Left half of a toy truck's front chassis; 60,000 a year, splashed with brine. Datum: front axle's centre on the joint with the right half; x back, z up.

- Axle: 2.5 mm, across x 0, with a 14.3 mm crown gear. A swing arm's 7.5 mm hub enters from outside and clicks every 30°.
- 2 mm shafts along x at z 0, 11 and 22. Gears up to 18.2 mm across fill x 19 to 28.5; the last, a face gear, is pushed back. One gear's 4.8 mm hub runs forward at z 22 to x 14.55.
- Motor: 7 x 16.5 mm, upright at x 24.5, base at z 32.5; two leads leave above.
- Rear chassis: turns ±45° about the x axis on x 35 to 44.
- Lock collar: 10.9 mm keyed bore, slides over x 27 to 35; its 4 mm wide tongue, under the neck, reaches forward to x 21.4.
- Engine: 7.4 mm rings at z 22, x 14.25 to 17.8.
- Nose plate at x -23.7: 2.8 mm sockets at z 32.6 on the joint, and 14.3 mm out at z 11.1.
- Two clips squeeze the halves at x 10.8 and 14.7.

A hand on top bends the joint at x 35 with up to 400 N mm.

Every shaft lies in the joint plane or crosses it, so the shell is an ABS injection moulding drawn off that face. The lengthwise bearings are open half bores, 0.12 mm over their shafts and 0.2 mm over the 4.8 mm hub, and the drive is laid in before the halves close. Walls are about 1 mm.

Two rings of 6.96 mm bore grip the motor, with a ledge at each end. A rib behind the face gear's rim keeps its teeth in mesh.

At the back, a spigot of 3.3 mm radius carries the rear chassis. Its flange, 4.2 mm in radius, stops it pulling out, and two lugs stop the twist. The hand's 400 N mm puts about 14 MPa on the spigot's 28 mm³ section.

A beam and a side rail reach forward and end in pegs for the nose plate. Half pegs above and below the neck take the clips. Four 1.5 mm pegs line up the halves, and a post in the cap takes a turn of each lead.

CAD program (build123d, mm):

```python
"""Front shell left."""

from functools import cache
from math import cos, radians, sin, tan
from build123d import *

DRAFT = 1
WALL = 1
GRIP = 0.04
RUN = 0.2  # play of moulded journals, on the diameter
LEAD_IN = 0.3
SHAFT_D, AXLE_D, SHAFT_PLAY = 2, 2.5, 0.12
SHAFT_BORE, AXLE_BORE = SHAFT_D + SHAFT_PLAY, AXLE_D + SHAFT_PLAY
RAMP = 30  # flanks of clicks and lead-ins, well short of locking
PEG_D, PEG_H = 1.5, 1.6
GEAR_STEP = 11  # drive shaft to red gear, and red gear to crank
CRANK_Z = 2 * GEAR_STEP
MOTOR_X = 24.5
LOCK_TRAVEL = 4
SHIFT = 0.3
MOTOR_MODULE = 0.4
MOTOR_TEETH = 8
AXLE_MODULE = 0.6
END_TEETH = 8
THRUST = 0.15  # end play at each hub
HUB_X1 = 22.3
END_TEETH_X1 = 7.25
END_PINION_X1 = 8.4
RED_SHAFT_X, RED_SHAFT_L = 17.3, 16
CRANK_SHAFT_X, CRANK_SHAFT_L = 18.5, 17.5
MOTOR_D = 7
MOTOR_L = 16.5
MOTOR_Z = 32.5
DRUM_D = 17
DRUM_W = 11.8
DRUM_EDGE = 0.5
DRUM_BOSS_Y, BEARING_D, BEARING_Y = 4.6, 4.6, 9.3
SOCKET_D = 7.6
SOCKET_Y = 5.8
SOCKET_DRAFT = 0.55
CLICK_R, CLICK_D, CLICK_H, CLICK_PITCH = 7.3, 1.9, 2.5, 30
CLICK_PEGS = [(k + 0.5) * CLICK_PITCH + group for k in range(3) for group in (0, 180)]  # below level
TOWER_X0, TOWER_X1, TOWER_Z0, TOWER_Z1, TOWER_W = 18, 29.5, 8.7, 32.5, 11.5
CASE_X1, CASE_R, BEAD = 26, 10.3, 0.4
SLEEVE_R, CAP_R, CAP_Z, CAP_TOP = 6.1, 6.45, 46, 54
NECK_H, NECK_W = 4, 7.7
CLIP_PEGS, CLIP_PEG_D, CLIP_H = (10.8, 14.7), 2.7, 2.3
NOSE_X = -23.7
NOSE_PEG = 2
RAIL_Y, RAIL_Z, RAIL_D = 14.3, 11.1, 2.8
CROSS_RIB_X = 16.3
STRUT_Y0, STRUT_Y1, STRUT_X1 = 7.6, 10.5, -21.3
BEAM_W, BEAM_TOP, BEAM_PEG_Z, BEAM_PEG_D = 3.75, 35.4, 32.6, 2.8
FRONT_PEGS = ((-14, 33.7), (15.5, 33.7), (31.5, 16.5), (MOTOR_X + 3.6, 52))
CAP_POST, CAP_POST_D, CAP_ROOM_Y = (MOTOR_X - 2.7, 51.1), 1.8, 2.6  # both leads take a turn round it
PIVOT_D, HUB_D = 7.2, 4.8  # rear spigot that the engine hangs on, and the journal of the crank's wheel
TWIST_NECK_R, KEY_W, KEY_Y = 5.35, 1.8, 6
SPIGOT_R, FLANGE_R, TWIST_LUG_R, TWIST_LUG_W = 3.3, 4.2, 4.1, 2.4
FLANGE_X0, FLANGE_X1, TWIST_LUG_X1 = 36.7, 38.2, 41.7
LOCK_X = 31
LOCK_T = 4
LOCK_NIB = 0.35
GUIDE_W = 4
GUIDE_L = 5.6
GUIDE_PLAY = 0.12
REAR_X = 35
WING_X1 = 44.3
BANK_ANGLE = 50  # each side of upright; 90 is the flat layout
BANK_X = -2.5
BANK_L = 33.5
PLATE_W = 6.6
ENGINE_X1 = BANK_X + BANK_L / 2
LEAD_PINCH = 0.7
CUT = Mode.SUBTRACT
SIDE = Plane.XZ  # the split of the shells: sketches in x and z grow to the left
END = Plane.YZ  # sketches in y and z grow to the rear


def outline(*corners):
    """A polygon through (a, b), or (a, b, radius) where a corner is rounded."""
    clockwise = sum(a[0] * b[1] - a[1] * b[0] for a, b in zip(corners, corners[1:] + corners[:1])) < 0
    with BuildSketch() as sketch:
        Polygon(*[c[:2] for c in corners[:: -1 if clockwise else 1]], align=None)
        for corner in corners:
            if len(corner) == 3:
                fillet(sketch.vertices().sort_by_distance(corner[:2])[0], corner[2])
    return sketch.sketch


def upright(*half):
    """An outline that is symmetric left and right."""
    return outline(*half, *[(-c[0], *c[1:]) for c in reversed(half) if c[0]])


def slab(a0, a1, b0, b1, radius=0):
    return outline(*[(a, b, radius) if radius else (a, b) for a, b in ((a0, b0), (a1, b0), (a1, b1), (a0, b1))])


def discs(d, *centres):
    with BuildSketch() as sketch:
        with Locations(*(centres or [(0, 0)])):
            Circle(d / 2)
    return sketch.sketch


def link(d, a, b):
    """A bar with round ends from a to b."""
    with BuildSketch() as sketch:
        SlotCenterPoint(center=(Vector(a) + Vector(b)) / 2, point=b, height=d)
    return sketch.sketch


def polar(r, angle, centre=(0, 0)):
    return centre[0] + r * cos(radians(angle)), centre[1] + r * sin(radians(angle))


def along(direction, x=0, y=0, z=0):
    return Plane((x, y, z), z_dir=direction)


def pad(plane, sketch, height, mode=Mode.ADD, taper=DRAFT):
    """A pad or pocket that narrows away from its plane; a negative height grows behind the plane."""
    with BuildPart() as feature:
        extrude(sketch, abs(height), dir=(0, 0, 1))
        draft(feature.faces().filter_by(Plane.XY, reverse=True), Plane.XY, taper)
        if height < 0:
            mirror(about=Plane.XY, mode=Mode.REPLACE)
    add(plane * feature.part, mode=mode)


def prism(plane, sketch, height, mode=Mode.ADD):
    extrude((plane * sketch).faces(), height, dir=plane.z_dir, mode=mode)


def turned(profile, plane=Plane.XY, mode=Mode.ADD, arc=360):
    """A profile of (radius, height) revolved about the plane's normal."""
    revolve((plane.location * (Plane.XZ * outline(*profile))).faces(), Axis(plane.origin, plane.z_dir), arc, mode=mode)


def peg(plane, d, height, mode=Mode.ADD):
    turned([(0, 0), (d / 2, 0), (d / 2, height - LEAD_IN), (d / 2 - LEAD_IN, height), (0, height)], plane, mode)


def ramp(rise, angle=RAMP):
    """The length of a flank or lead-in that rises so far."""
    return rise / tan(radians(angle))


def lump(side, width, end, mode=Mode.ADD):
    """A body of a left shell: its side outline, drafted away from the split, trimmed to an end outline."""
    with BuildPart() as body:
        pad(SIDE, side, width)
        prism(END.offset(-50), end, 150, Mode.INTERSECT)
    add(body.part, mode=mode)


def barrel(x0, x1, r, z=0, mode=Mode.ADD):
    """The left half of a cylinder along x, with drafted ends."""
    lump(slab(x0, x1, z - r - 1, z + r + 1), r + 1, discs(2 * r, (0, z)), mode)


def face_root(module, pinion_teeth):
    """From a pinion's axis to the root of the face teeth that it drives."""
    return module * (pinion_teeth / 2 + SHIFT + 1.05)


YELLOW_X = MOTOR_X + face_root(MOTOR_MODULE, MOTOR_TEETH)
END_COLLAR_D = 5.2
CROWN_Y = face_root(AXLE_MODULE, END_TEETH)


def drum_outside(x):
    with BuildPart() as drum:
        pad(SIDE, discs(DRUM_D, (x, 0)), DRUM_W)
        fillet(drum.edges().sort_by(Axis.Y)[0], DRUM_EDGE)
    add(drum.part)


def drum_inside(x, outward):
    """Room for the crown gear and its pinion, the axle's bearing, and the socket and clicks of an arm that points outward (+1 or -1) along x."""
    axle = along((0, -1, 0), x)
    pad(SIDE, discs(DRUM_D - 2 * WALL, (x, 0)), DRUM_W - WALL, CUT)
    pad(SIDE.offset(DRUM_W - WALL), discs(SOCKET_D + 2 * WALL + 0.1, (x, 0)), DRUM_BOSS_Y - DRUM_W + WALL)
    mouth, floor = SOCKET_D / 2, SOCKET_D / 2 - (DRUM_W - SOCKET_Y) * tan(radians(SOCKET_DRAFT))
    bearing = [(BEARING_D / 2 + 0.05, SOCKET_Y), (BEARING_D / 2, BEARING_Y - LEAD_IN), (BEARING_D / 2 - LEAD_IN, BEARING_Y), (AXLE_BORE / 2, BEARING_Y), (AXLE_BORE / 2, DRUM_BOSS_Y + 0.5), (AXLE_BORE / 2 + LEAD_IN, DRUM_BOSS_Y)]
    turned([(0, DRUM_W), (mouth + LEAD_IN / 2, DRUM_W), (mouth, DRUM_W - LEAD_IN), (floor, SOCKET_Y), *bearing, (0, DRUM_BOSS_Y)], axle, CUT)
    for r, reach in ((CROWN_Y + 0.1, END_TEETH_X1), (END_COLLAR_D / 2 + RUN, END_PINION_X1)):
        prism(along((-outward, 0, 0), x), discs(2 * r), reach + RUN, CUT)
    for drop in CLICK_PEGS:
        reach, fall = polar(CLICK_R, drop)
        peg(along((0, -1, 0), x + outward * reach, DRUM_EDGE - DRUM_W, -fall), CLICK_D, CLICK_H + DRUM_EDGE)


def beam_underside(y):
    """The beam's flank is the stop of the banks in their V."""
    return CRANK_Z + (PLATE_W + 0.02 + y * cos(radians(BANK_ANGLE))) / sin(radians(BANK_ANGLE))


STRUT = ((-7, -2.8), (-20, 3.2), (NOSE_X, 8.8), (NOSE_X, CRANK_Z - PLATE_W - 0.02), (STRUT_X1, CRANK_Z - PLATE_W - 0.02), (STRUT_X1, 9.2), (-18.5, 5.6), (-7, 0.2))
MOTOR_HALF = Plane((MOTOR_X, 0, 0), x_dir=(-1, 0, 0))
LEAD_SLOT = (1.4, 3)
GUIDE_X0 = LOCK_X - LOCK_TRAVEL - GUIDE_L


def lock_nib(x, spare=0):
    """Side outline of the ridge on the collar's finger, which points down into the neck."""
    tip, foot = TWIST_NECK_R - LOCK_NIB - spare, 0.2 + ramp(0.7)
    return outline((x - foot, tip + 0.7), (x + foot, tip + 0.7), (x + 0.2, tip), (x - 0.2, tip))


@cache
def front_half():
    """What both front shells have, drawn as the left one."""
    motor_top = MOTOR_Z + MOTOR_L + 0.05
    with BuildPart() as shell:
        # Axle drum and ribbed neck
        drum_outside(0)
        lump(slab(5, TOWER_X0 + 0.5, -NECK_H, NECK_H), NECK_W, upright((NECK_W + 0.1, -4.1, 3.6), (NECK_W + 0.1, 4.1, 3.6)))
        for x0, x1 in ((5, 9.6), (10.6, 11.6), (12.6, 13.6)):
            lump(slab(x0, x1, -3.7, 3.7), 9, link(6.6, (-5.4, 0), (5.4, 0)))
        # Gear case with its two beads, and the tower with its rims
        for x0, x1, r in ((TOWER_X0, CASE_X1, CASE_R), (TOWER_X0, TOWER_X0 + 1.2, CASE_R + BEAD), (CASE_X1 - 1.2, CASE_X1, CASE_R + BEAD)):
            lump(slab(x0, x1, -12, TOWER_Z0 + 0.8), 12, link(2 * r, (0, 0), (0, 20)))
        for x0, x1, top, wide in ((TOWER_X0, TOWER_X1, TOWER_Z1, TOWER_W), (TOWER_X0, TOWER_X0 + 1.2, TOWER_Z1 + 0.3, TOWER_W + BEAD), (TOWER_X1 - 1.3, TOWER_X1, TOWER_Z1 + 1.4, TOWER_W + BEAD)):
            lump(slab(x0, x1, TOWER_Z0, top), wide, upright((wide + 1, 0), (wide + 1, top - 2.6), (wide - 2.6, top + 1)))
        # Motor sleeve and cap
        turned([(0, TOWER_Z1 - 0.7), (SLEEVE_R, TOWER_Z1 - 0.4), (SLEEVE_R, CAP_Z - 0.2), (SLEEVE_R - 0.2, CAP_Z), (CAP_R, CAP_Z + 0.3), (CAP_R, CAP_TOP - 1.3, 0.5), (4.7, CAP_TOP - 0.2), (0, CAP_TOP)], MOTOR_HALF, arc=180)
        # Spine and bosses that carry the rear ends of the gear shafts
        pad(SIDE, slab(TOWER_X1 - 0.5, 33.5, TOWER_Z0, 24.8), 2.6)
        barrel(TOWER_X1, 34.4, 2.25, GEAR_STEP)
        barrel(TOWER_X1, 37.3, 2.25, CRANK_Z)
        # Twist neck with the lock's key, and the spigot with its flange and stop lugs
        barrel(CASE_X1 - 0.5, REAR_X - THRUST, TWIST_NECK_R)
        prism(SIDE.offset(TWIST_NECK_R - 0.5), slab(CASE_X1 - 0.5, REAR_X - 0.3, -KEY_W / 2, KEY_W / 2), KEY_Y - TWIST_NECK_R + 0.5)
        barrel(REAR_X - 1, WING_X1, SPIGOT_R)
        barrel(FLANGE_X0, FLANGE_X1, FLANGE_R)
        prism(SIDE, slab(FLANGE_X0 + 0.5, TWIST_LUG_X1, -TWIST_LUG_R, TWIST_LUG_R), TWIST_LUG_W / 2)
        # Engine cradle: spigot, beam, rail and strut
        peg(along((-1, 0, 0), TOWER_X0 + 0.5, 0, CRANK_Z), PIVOT_D, TOWER_X0 + 0.5 - ENGINE_X1 - THRUST)
        lump(slab(NOSE_X, TOWER_X0 + 2, beam_underside(1), BEAM_TOP), BEAM_W, upright((0.5, beam_underside(0.5)), (5, beam_underside(5)), (5, 40)))
        peg(along((-1, 0, 0), NOSE_X + 0.5, 0, BEAM_PEG_Z), BEAM_PEG_D, NOSE_PEG + 0.5)
        pad(SIDE, slab(CROSS_RIB_X, TOWER_X0 + 0.6, RAIL_Z - 2.35, RAIL_Z + 2.35), RAIL_Y - 0.65, taper=0.6)
        turned([(0, CROSS_RIB_X + 0.2), (2.18, CROSS_RIB_X + 0.2), (2.18, TOWER_X0 - 0.2), (1.95, TOWER_X0), (1.95, 24.5, 1.7), (0, 24.5)], along((1, 0, 0), 0, 0.65 - RAIL_Y, RAIL_Z))
        pad(SIDE.offset(TOWER_W - 0.8), slab(CROSS_RIB_X + 0.4, 24.6, RAIL_Z - 2.05, RAIL_Z + 2.05, 1.7), RAIL_Y - TOWER_W + 0.15)
        peg(along((-1, 0, 0), CROSS_RIB_X + 0.5, -RAIL_Y, RAIL_Z), RAIL_D, CROSS_RIB_X + 0.5 - NOSE_X + NOSE_PEG)
        prism(SIDE.offset(STRUT_Y0), outline(*STRUT), STRUT_Y1 - STRUT_Y0)
        pad(SIDE.offset(STRUT_Y1), slab(NOSE_X, STRUT_X1, RAIL_Z - 1.6, RAIL_Z + 1.6), RAIL_Y - STRUT_Y1)
        # Split pegs for the clips
        for x in CLIP_PEGS:
            for way in (-1, 1):
                peg(along((0, 0, way), x, 0, way * (NECK_H - 0.5)), CLIP_PEG_D, CLIP_H + 0.5)
        split(bisect_by=SIDE, keep=Keep.TOP)
        # Rooms
        drum_inside(0, -1)
        lump(slab(END_PINION_X1 + 1.5, TOWER_X0 - 0.2, 1 - NECK_H, NECK_H - 1), NECK_W - 1.1, upright((NECK_W - 0.9, -3.1, 2.6), (NECK_W - 0.9, 3.1, 2.6)), CUT)
        for x1, z0 in ((HUB_X1 + 1.2, -12), (CASE_X1 - WALL, 1.7)):  # the case's back is thick where the neck bends it
            lump(slab(TOWER_X0 + WALL, x1, z0, TOWER_Z0 + 2), 12, link(2 * (CASE_R - WALL), (0, 0), (0, 20)), CUT)
        pad(SIDE, slab(TOWER_X0 + WALL, TOWER_X1 - WALL, TOWER_Z0 + WALL, TOWER_Z1 - WALL + 0.1), CASE_R - WALL + 0.7, CUT, 0.6)
        barrel(CASE_X1 + 0.2, REAR_X - 2.5, TWIST_NECK_R - 1.5, mode=CUT)
        # A rib behind the yellow gear's rim keeps its teeth in mesh
        pad(SIDE.offset(CASE_R - 0.2), slab(YELLOW_X + WALL + 0.05, TOWER_X1 - 0.5, 29.7, TOWER_Z1 - 0.5), 0.2 - CASE_R, taper=0.55)
        # Way for the lock's tongue: a slot under the neck, through the case's back and along a rib inside
        pad(SIDE.offset(8.5), slab(GUIDE_X0 - 0.1, HUB_X1 + 1.5, -5.2, -3.7), -8.5, taper=0.55)
        prism(SIDE, slab(GUIDE_X0 - 0.5, REAR_X, -TWIST_NECK_R - THRUST, -SPIGOT_R - RUN), (GUIDE_W + GUIDE_PLAY) / 2, CUT)
        for x in (LOCK_X + LOCK_T / 2, LOCK_X + LOCK_T / 2 - LOCK_TRAVEL):  # the lock's two clicks
            prism(SIDE, lock_nib(x, 0.04), 3, CUT)
        pad(SIDE, slab(TOWER_X1 + 0.2, 32.4, 13.3, 14.7), 1.5, CUT)
        for x0, x1 in ((-21, -16), (-12, 0), (1.5, 13.5)):
            prism(SIDE, slab(x0, x1, 33, BEAM_TOP - WALL), 1.6, CUT)
        # Motor seat: two rings round the can and a ledge at each end of it
        seat = (MOTOR_D - GRIP) / 2
        turned([(0, 30), (2.6, 30), (2.6, MOTOR_Z), (seat, MOTOR_Z), (seat, MOTOR_Z + 2), (5, MOTOR_Z + 2.3), (5, motor_top - 2.1), (seat, motor_top - 1.8), (seat, motor_top), (0, motor_top)], MOTOR_HALF, CUT, 180)
        # Room for the leads' turn round their post, and a slot above it that pinches them
        pad(SIDE, slab(CAP_POST[0] - 2.2, MOTOR_X + LEAD_SLOT[0] / 2, motor_top - 0.5, CAP_TOP - WALL - 0.1), CAP_ROOM_Y, CUT, 0.55)
        for z0, wide in ((CAP_TOP - 1.5, LEAD_PINCH), (CAP_TOP - 0.4, LEAD_SLOT[0])):
            prism(SIDE, slab(MOTOR_X - wide / 2, MOTOR_X + wide / 2, z0, CAP_TOP + 1), LEAD_SLOT[1], CUT)
        # Half bores
        prism(END.offset(5), discs(SHAFT_BORE), WING_X1, CUT)
        prism(END.offset(RED_SHAFT_X - THRUST), discs(SHAFT_BORE, (0, GEAR_STEP)), RED_SHAFT_L + 2 * THRUST, CUT)
        prism(END.offset(MOTOR_X), discs(SHAFT_BORE, (0, CRANK_Z)), CRANK_SHAFT_X + CRANK_SHAFT_L + RUN - MOTOR_X, CUT)
        prism(END.offset(ENGINE_X1), discs(HUB_D + RUN, (0, CRANK_Z)), 6, CUT)
    return shell.part


with BuildPart() as shell:
    add(front_half())
    for x, z in FRONT_PEGS:
        peg(along((0, 1, 0), x, 0, z), PEG_D, PEG_H)
    pad(SIDE.offset(CAP_ROOM_Y), discs(CAP_POST_D + 0.11, CAP_POST), -2 * CAP_ROOM_Y, taper=0.55)
    peg(along((0, 1, 0), CAP_POST[0], CAP_ROOM_Y, CAP_POST[1]), CAP_POST_D, PEG_H)

result = shell.part
```
